This is the rear end plate of a servo motor built into a robot's shoulder. It closes a frame 100 mm square with an 85.05 mm bore, and carries a 6203 bearing (40 mm outside, 12 mm wide) with a 1 mm wave spring behind it. Outside it holds a 4 N m brake by three M4 screws on a 72 mm circle. Four M4 tie screws on a 100 mm circle, 28 degrees off the flats' middles, run through it to the front plate. The motor's own M6 mounting screws, on a 115 mm circle at the corners, are put in from behind past this plate. The motor's earth lead ends here too. Yearly need: 600.

The plate has to centre the bearing on the frame's bore and let the outer ring slide under its spring. An 85 mm spigot, 3 mm high, enters the frame. The bearing's bore is a plain 40 mm, without interference, and 13 mm deep: 12 for the bearing and 1 for the spring. A 4 mm web with a 28 mm hole backs the spring and lets the shaft through.

I mill it from 6061 plate in two set-ups, since the spigot and bearing bore are on the same side and can be cut in one clamping. The plate is 14 mm thick, and the brake's M4 threads run right through it. Round flutes at the corners leave the way free for the mounting screws. A fourth M4 thread, on the tie screws' circle, takes the earth lead.

CAD program (CadQuery, mm):

```python
"""Rear shield. z runs along the motor's shaft toward the brake, from zero in the plane of the robot's upper arm: the spigot ends at 295, the frame's end is at 298 and the brake's seat at 312."""

import math
import cadquery as cq

MOTOR_PCD = 115
TIE_PCD = 100
BRAKE_PCD = 72
MOTOR_S = 214
MOTOR_W = 100
FRONT_T, FRAME_L, REAR_T, FLUTE_R = 14, 70, 14, 8
FRAME_S = MOTOR_S + FRONT_T
REAR_S = FRAME_S + FRAME_L
BRAKE_S = REAR_S + REAR_T
STATOR_D = 85


def circle_of(d, count, start=0):
    """Points evenly spaced on a circle of diameter d."""
    return [(d / 2 * math.cos(math.radians(start + 360 * k / count)), d / 2 * math.sin(math.radians(start + 360 * k / count))) for k in range(count)]


TIE_SCREWS = circle_of(TIE_PCD, 4, 28)
BRAKE_SCREWS = circle_of(BRAKE_PCD, 3)


def motor_block(z, length):
    """The motor's square with a flute at each corner for its mounting screws."""
    plane = cq.Workplane("XY", origin=(0, 0, z))
    pitch = MOTOR_PCD / math.sqrt(2) + 2 * FLUTE_R
    flutes = (
        plane.rarray(pitch, pitch, 2, 2)
        .rect(4 * FLUTE_R, 4 * FLUTE_R)
        .extrude(length)
        .edges("|Z")
        .fillet(FLUTE_R + 1)
    )
    return (
        plane.rect(MOTOR_W, MOTOR_W)
        .extrude(length)
        .cut(flutes)
        .edges("|Z")
        .filter(lambda e: max(abs(e.Center().x), abs(e.Center().y)) > MOTOR_W / 2 - 0.01)
        .fillet(2)
    )


REAR_BEARING = (17, 40, 12)
SPIGOT_H = 3
REAR_BEARING_S = REAR_S - SPIGOT_H
WAVE_S, WAVE_T = REAR_BEARING_S + REAR_BEARING[2], 1
MOTOR_EARTH = circle_of(TIE_PCD, 1, 152)

spigot = cq.Workplane("XY", origin=(0, 0, REAR_BEARING_S)).circle(STATOR_D / 2).extrude(SPIGOT_H)
bearing_seat = (
    cq.Workplane("XY", origin=(0, 0, REAR_BEARING_S))
    .circle(REAR_BEARING[1] / 2)
    .extrude(WAVE_S + WAVE_T - REAR_BEARING_S)
)

shield = (
    motor_block(REAR_S, REAR_T)
    .union(spigot)
    .cut(bearing_seat)
    .faces("<Z")
    .edges()
    .chamfer(0.4)
)
shield = shield.faces(">Z").workplane(origin=(0, 0, BRAKE_S)).hole(28)
shield = shield.faces(">Z").workplane(origin=(0, 0, BRAKE_S)).pushPoints(TIE_SCREWS).hole(4.5)
shield = shield.faces(">Z").workplane(origin=(0, 0, BRAKE_S)).pushPoints(BRAKE_SCREWS + MOTOR_EARTH).hole(4)

result = shield
```
